Job: hang a worm wheel under the bearing of a robot's arm turret, and pass a cable harness through the middle.

Heights in mm from the underside of the bearing's inner ring:
- Bearing: bore 35, height 15, eight M4 threads on 45.
- Turret disc above: its hub ends at +10, with two 3.1 dowel holes at a radius of 15. They set the disc's angle.
- Fixed flange: a 70 hole, from 0 to −9.
- Encoder ring, glued on: bore 64, from −11 to −17.
- Worm wheel: 16 wide, middle at −26, on a 58/60 tolerance ring on which it may slip.
- Slip ring at the lower end: 24.8 body, 32 of it inside; flange with four M3 on 31. Its flange sits no lower than −45.

The drive's peak is 40 Nm; the wheel slips at 110 Nm. Greasy, dry. Ten a year.

Every neighbour sits on one axis, so this is a turned piece with a 25 mm bore for the slip ring. 6061 is strong enough at these diameters and keeps the turret light.

From the top, a 34.96 mm spigot, 8.5 mm high, centres it in the bearing. Below that a 64 mm body carries the encoder ring and passes the flange with 3 mm all round. Its lower face is a shoulder for the wheel, whose 58 mm seat follows. A retaining clip closes the seat, so a slipping wheel can't walk off.

Eight M4 screws go up through the whole length into the bearing, their heads sunk by 2 mm. A knock on the arm loads them with up to 110 Nm before the wheel slips. To carry that by friction (0.15) each needs 110 / (8 × 0.0225 × 0.15) = 4.1 kN. The robot's stainless M4 screws give only about 3 kN, with which the joint slips at some 80 Nm, and class 8.8 gives about 4 kN. So these eight must be changed for class 10.9, tightened to 3.5 Nm for about 4.5 kN, and the joint's faces wiped free of grease first. Two 3 mm dowels set the angle to the disc and help in an overload. They just fit the 5 mm wall of the spigot, with 1 mm on each side, so their holes are reamed in a jig.

The part in FreeCAD (millimetres):

```python
"""Turret spindle, z up. The underside of the bearing's inner ring, from which the brief counts its heights, lies at z = DECK = 117."""

import FreeCAD as App
import Part
from FreeCAD import Vector
from math import cos, radians, sin

HULL_TOP = 114
DECK_T = 3
DECK = HULL_TOP + DECK_T
SLIP_D, SLIP_END = 58, 6.6  # seat of the tolerance ring, and its length beyond the wheel
BIG_WHEEL = dict(width=16)
RACE_PCD = (45, 83)
TURRET_BORE = 25
TURRET_WORM_Z = 91
SPINDLE_TOP = DECK + 8.5
TURRET_DOWELS = [(0, -15), (0, 15)]
SLIP_PCD = 31
COARSE = {2.5: 0.45, 3: 0.5, 4: 0.7, 5: 0.8, 6: 1, 8: 1.25}
CLEARANCE = {2.5: 2.9, 3: 3.4, 4: 4.5, 5: 5.5, 6: 6.6, 8: 9}
Z = Vector(0, 0, 1)


def ring(pcd, count, z=0, start=0):
    return [Vector(pcd / 2 * cos(a), pcd / 2 * sin(a), z) for a in (radians(start + 360 * k / count) for k in range(count))]


def on_z(z, points):
    return [Vector(p[0], p[1], z) for p in points]


def holes(shape, points, out, d, depth):
    """Holes in the face that looks toward out."""
    return shape.cut([Part.makeCylinder(d / 2, depth, p, out * -1) for p in points])


def tapped(shape, points, out, m, depth):
    """Blind threads; the core hole runs three pitches further."""
    shape = holes(shape, points, out, m, depth)
    return holes(shape, points, out, m - COARSE[m], depth + 3 * COARSE[m])


def turned(start, outside, inside, lead_in=0.5):
    """The half section of a turned piece along z. outside: (diameter, up to z) for each step; inside: the diameter of the bore."""
    sharp, z0 = [], start
    for d, z1 in outside:
        sharp += [Vector(d / 2, 0, z0), Vector(d / 2, 0, z1)]
        z0 = z1
    sharp += [Vector(inside / 2, 0, z0), Vector(inside / 2, 0, start)]
    points = []
    for a, b, c in zip(sharp[-1:] + sharp, sharp, sharp[1:] + sharp[:1]):
        u, v = a - b, c - b
        if u.cross(v).y > 0 and min(u.Length, v.Length) >= 2.9 * lead_in:
            points += [b + w * (lead_in / w.Length) for w in (u, v)]
        else:
            points.append(b)
    return Part.Face(Part.makePolygon(points + points[:1]))


SPINDLE_WHEEL = TURRET_WORM_Z - BIG_WHEEL["width"] / 2
SPINDLE_LOW = SPINDLE_WHEEL - SLIP_END
SPINDLE_SINK = 2

# the wheel slips between a shoulder and a DIN 471 clip
part = turned(SPINDLE_LOW, [(SLIP_D, SPINDLE_WHEEL - 2.1), (SLIP_D - 3, SPINDLE_WHEEL), (SLIP_D, SPINDLE_WHEEL + BIG_WHEEL["width"]), (SLIP_D + 6, DECK), (34.96, SPINDLE_TOP)],
              TURRET_BORE).revolve(Vector(0, 0, 0), Z, 360)
part = holes(part, ring(RACE_PCD[0], 8, DECK), Z, CLEARANCE[4], DECK - SPINDLE_LOW)
part = holes(part, ring(RACE_PCD[0], 8, SPINDLE_LOW), Z * -1, 8, SPINDLE_SINK)
part = tapped(part, ring(SLIP_PCD, 4, SPINDLE_LOW, 22.5), Z * -1, 3, 7)
part = holes(part, on_z(SPINDLE_TOP, TURRET_DOWELS), Z, 3, 7)

result = part
Part.show(result)
```
